We need the plate that carries a robot's two rear castors. Take the floor under the robot's middle as origin, x right, y rear, z up, in mm.

The castors swivel at (±125, 160), and their wheels trail by 26. Their top plates, 60 square with M5 holes on a 46 square, must sit at z = 96. One castor may carry 360 N while the other hangs over a lift gap.

Posts with M6 threads stand below at (±36, 130) and (0, 198), and above at (±168, 175), leading to a deck. A power board, 190 × 80, lies over the plate on M3 standoffs at (±90, 121), (±90, 191), (−22, 175) and (23, 191). The base's rear cover is held by M4 screws from behind at x = ±82, z = 80; its inner seats are at y = 239.5. The battery's rear face is at y = 93. Dry indoor use, 3,000 robots a year.

The castor load decides the thickness. It bends the plate most when the wheels trail toward the robot's middle and press at x = 99. Of the posts at x = 36 and 168, the inner one then takes 360 × 69 / 132 = 188 N, which gives 188 × 89 = 16,700 N mm at the swivel. A plate 96 wide and 4 thick has 256 mm³, so the stress is about 65 MPa. Mild steel S235 takes that easily.

The plate is 360 × 96, laser cut, with its front edge 19 mm behind the battery to leave room for plugs. Two ears, 20 wide, run on to the rear and bend down to the cover's seats. Being part of the same blank, they need no brackets. Each takes a pressed-in M4 nut, so the cover's screws are turned from behind without a spanner.

The board's standoffs screw straight into tapped M3 holes. Powder coat protects the steel.

CAD program (FreeCAD, mm):

```python
"""Castor bridge. It carries the rear castors and the power board; the rear shell is screwed to its two ears."""

import math

import FreeCAD as App
import Part
from FreeCAD import Vector

DEPTH = 490
WALL = 3
REAR = DEPTH / 2
PLATE_T = 4
BRIDGE_TOP = 100
CASTOR_X = 125
CASTOR_Y = 160
CASTOR_PITCH = 46
CASTOR_H = BRIDGE_TOP - PLATE_T
SHORT_POSTS, DECK_POSTS = [(-36, 130), (36, 130), (0, 198)], [(-168, 175), (168, 175)]  # under and on the castor bridge
BOARD_EDGE = 5
POWER_BOARD = (190, 80)
POWER_BOARD_Y = 156
UP = Vector(0, 0, 1)
RIGHT = Vector(1, 0, 0)
AFT = Vector(0, 1, 0)
BOTH = (-1, 1)


def grid(across, along):
    return [(i * across / 2, j * along / 2) for i in BOTH for j in BOTH]


SHELL_NUT_X = 76
SHELL_EAR = 20
SHELL_WELL = 2.5
REAR_SHELL_SEATS = [Vector(s * (SHELL_NUT_X + 6), REAR - SHELL_WELL, BRIDGE_TOP - 20) for s in BOTH]
CASTORS = [(s * CASTOR_X, CASTOR_Y) for s in BOTH]
CASTOR_SEATS = [Vector(x + i, y + j, BRIDGE_TOP) for x, y in CASTORS for i, j in grid(CASTOR_PITCH, CASTOR_PITCH)]


def board_holes(size):
    return grid(size[0] - 2 * BOARD_EDGE, size[1] - 2 * BOARD_EDGE)


POWER_BOARD_HOLES = board_holes(POWER_BOARD) + [(-22, 19), (23, 35)]  # the last two bear the push on the rear plugs


def pad(corner, width, height, depth, radius):
    solid = Part.makeBox(width, height, depth, corner)
    upright = [e for e in solid.Edges if e.BoundBox.ZLength > depth / 2]
    return solid.makeFillet(radius, upright)


def through(seats, d, reach=6, way=UP):
    """Drills for holes through a sheet that lies on either side of the seats."""
    return [Part.makeCylinder(d / 2, 2 * reach, seat - way * reach, way) for seat in seats]


def folded(x, bottom, top, back, ear, t, width):
    """A bent strip, centred on x: it runs forward from back to ear at the top, then down to bottom."""
    radius = t
    y, z = ear - t - radius, top - t - radius  # the centre of the bend

    def at(py, pz):
        return Vector(x - width / 2, py, pz)

    def bend(r):
        middle = r * math.sqrt(0.5)
        return Part.Arc(at(ear - t - radius + r, z), at(y + middle, z + middle), at(y, z + r)).toShape()

    def line(a, b):
        return Part.LineSegment(a, b).toShape()

    section = Part.Wire([
        line(at(ear, bottom), at(ear, z)),
        bend(radius + t),
        line(at(y, top), at(back, top)),
        line(at(back, top), at(back, top - t)),
        line(at(back, top - t), at(y, top - t)),
        bend(radius),
        line(at(ear - t, z), at(ear - t, bottom)),
        line(at(ear - t, bottom), at(ear, bottom)),
    ])
    return Part.Face(section).extrude(RIGHT * width)


def on_level(points, z):
    return [Vector(x, y, z) for x, y in points]


front, back, ear = 112, 208, REAR - SHELL_WELL - WALL
bridge = pad(Vector(-180, front, CASTOR_H), 360, back - front, PLATE_T, 6)
ears = [folded(place.x, place.z - 9, BRIDGE_TOP, back, ear, PLATE_T, SHELL_EAR) for place in REAR_SHELL_SEATS]
bridge = bridge.multiFuse(ears).removeSplitter()

holes = through(on_level(SHORT_POSTS + DECK_POSTS, BRIDGE_TOP), 6.6)
holes += through(CASTOR_SEATS, 5.5)
holes += through(REAR_SHELL_SEATS, 5.4, 9, AFT)
holes += through([Vector(x, POWER_BOARD_Y + y, BRIDGE_TOP) for x, y in POWER_BOARD_HOLES], 3)
bridge = bridge.cut(holes)

result = bridge
Part.show(result)
```
